A mower's front wheel has two rows of eight free-turning rollers, and two identical pieces close on each row from either side to hold it. We need 240,000 pieces a year, eight per mower.

From the wheel axis and the row's middle plane: the roller pins are 5 mm in diameter and 54 long, tangent to a 72 mm radius, 45° apart. Each roller is 40.6 mm long with its core and up to 32 across. The row sits on an 88 mm drum, and its neighbours bear 6.5 mm from the middle plane. Four M4 bolts at 48.6 mm radius clamp both rows; the second row is turned by 22.5° to the first. The ground circle has a radius of 88 mm, and one roller may take 365 N, in wet soil and grit.

Splitting the row at the pins' middle plane lets every pin drop into an open half-round groove, with no holes to drill. Eight arms reach out between the rollers and hold the pin ends over about 6.4 mm. With 365 N on one roller, each end presses with 183 N on 6.4 × 5 mm across both halves, under 6 MPa.

Glass-filled nylon, injection moulded, carries that easily and doesn't rust. The arms end at a radius of 82 mm, about 6 mm inside the ground circle.

The piece is 6.5 mm thick at its bolt pads. Between them the web is sunk to 4.2 mm inside an edge rib, which saves plastic and cooling time. There are sixteen bolt holes, 22.5° apart, though only four are used. They let one moulding serve both rows and both sides.

The part in build123d (millimetres):

```python
"""Omni half. One side of a row: its arms reach between the rollers and trap their pins."""

import math
from build123d import *

ADD, CUT, KEEP = Mode.ADD, Mode.SUBTRACT, Mode.INTERSECT
DRUM_R = 44
BOLT_R, BOLT_ANGLE = 48.6, 11.25
ROLLERS, ROLLER_R, ROLLER_LENGTH, ROLLER_PIN = 8, 72, 40, (5, 54)
OMNI_T = 6.5


def tan(angle):
    return math.tan(math.radians(angle))


def polar(r, angle):
    return r * math.cos(math.radians(angle)), r * math.sin(math.radians(angle))


def turn(x, y, angle):
    return polar(math.hypot(x, y), math.degrees(math.atan2(y, x)) + angle)


def outline(points, grow=0.0, z=0.0):
    """A sketch through corners (x, y, radius), set outward by grow."""
    p = [Vector(q[0], q[1], z) for q in points]
    sense = math.copysign(1, sum(a.X * b.Y - b.X * a.Y for a, b in zip(p, p[1:] + p[:1])))
    corners = []
    for k, q in enumerate(points):
        a, b = (p[k] - p[k - 1]).normalized(), (p[(k + 1) % len(p)] - p[k]).normalized()
        turn = math.atan2(a.cross(b).Z, a.dot(b))
        at = p[k] + Vector(a.Y + b.Y, -a.X - b.X) * (sense * grow / (1 + a.dot(b)))
        if len(q) < 3 or not q[2]:
            corners.append([at])
            continue
        r = max(q[2] + grow * math.copysign(1, turn * sense), 0.3)
        reach = r * math.tan(abs(turn) / 2)
        corners.append([at - a * reach, at + (b - a).normalized() * (r / math.cos(turn / 2) - r), at + b * reach])
    edges = []
    for c, d in zip(corners, corners[1:] + corners[:1]):
        edges += [Edge.make_three_point_arc(*c)] if len(c) == 3 else []
        edges.append(Edge.make_line(c[-1], d[0]))
    return Face(Wire(edges))


def pad(points, z0, z1, draft=0.0, mode=ADD, grow=0.0, on=Plane.XY):
    """An outline at z0, carried to z1; it narrows on the way by its draft."""
    start = on * outline(points, grow, z0)
    if not draft:
        return extrude(start, abs(z1 - z0), dir=on.z_dir * math.copysign(1, z1 - z0), mode=mode)
    return loft([start, on * outline(points, grow - abs(z1 - z0) * tan(draft), z1)], ruled=True, mode=mode)


def posts(places, d, z0, z1, draft=0.0, mode=ADD, on=Plane.XY):
    """Round bosses or holes of diameter d at z0, carried to z1."""
    h, end, way = abs(z1 - z0), d / 2 - abs(z1 - z0) * tan(draft), on.z_dir * math.copysign(1, z1 - z0)
    planes = [Plane(on.from_local_coords((x, y, z0)), x_dir=on.x_dir, z_dir=way) for x, y in places]
    solids = [Solid.make_cone(d / 2, end, h, p) if draft else Solid.make_cylinder(d / 2, h, p) for p in planes]
    return add(solids, mode=mode)


def turned(points, mode=ADD, on=Plane.XY):
    """A section of (radius, z, corner radius), revolved about z."""
    return revolve(Plane(on.origin, x_dir=on.x_dir, z_dir=-on.y_dir) * outline(points), Axis(on.origin, on.z_dir), mode=mode)


def circle_of(r, count, start=0.0):
    return [polar(r, start + k * 360 / count) for k in range(count)]


WHEEL_BORE_R = DRUM_R + 0.25


def roller_plane(angle, z=0.0):
    return Plane((*polar(ROLLER_R, angle), z), x_dir=(*polar(1, angle), 0), z_dir=(*polar(1, angle + 90), 0))


def pin_grooves():
    d, reach = ROLLER_PIN[0], ROLLER_PIN[1] / 2 + 0.2
    with BuildPart() as grooves:
        for k in range(ROLLERS):
            posts([(0, 0)], d, -reach, reach, on=roller_plane(k * 360 / ROLLERS))
    return grooves.part


end, step, web = ROLLER_LENGTH / 2 + 0.6, 360 / ROLLERS, 4.2
corners = [(84, -end, 0), (56.3, -end, 4.2), (54.2, 0, 0), (56.3, end, 4.2), (84, end, 0)]
star = [(*turn(u, v, k * step), r) for k in range(ROLLERS) for u, v, r in corners]
with BuildPart() as field:  # sunk, inside a rib that follows the edge
    pad(star, web, OMNI_T, -3, grow=-1.6)
    turned([(0, web), (68.5, web), (72, OMNI_T), (0, OMNI_T)], KEEP)
with BuildPart() as half:
    pad(star, 0, OMNI_T, 1)
    turned([(WHEEL_BORE_R, 0), (82.2, 0), (82, OMNI_T, 6), (72, OMNI_T, 3), (68.5, web + 1.3), (WHEEL_BORE_R + 0.1, web + 1.3)], KEEP)
    add(field.part, mode=CUT)
    bolts = circle_of(BOLT_R, 2 * ROLLERS, BOLT_ANGLE)
    posts(bolts, 7.6, web, OMNI_T, 3)
    posts(bolts, 4.3, 0, OMNI_T, -0.5, CUT)
    add(pin_grooves(), mode=CUT)

result = half.part
```
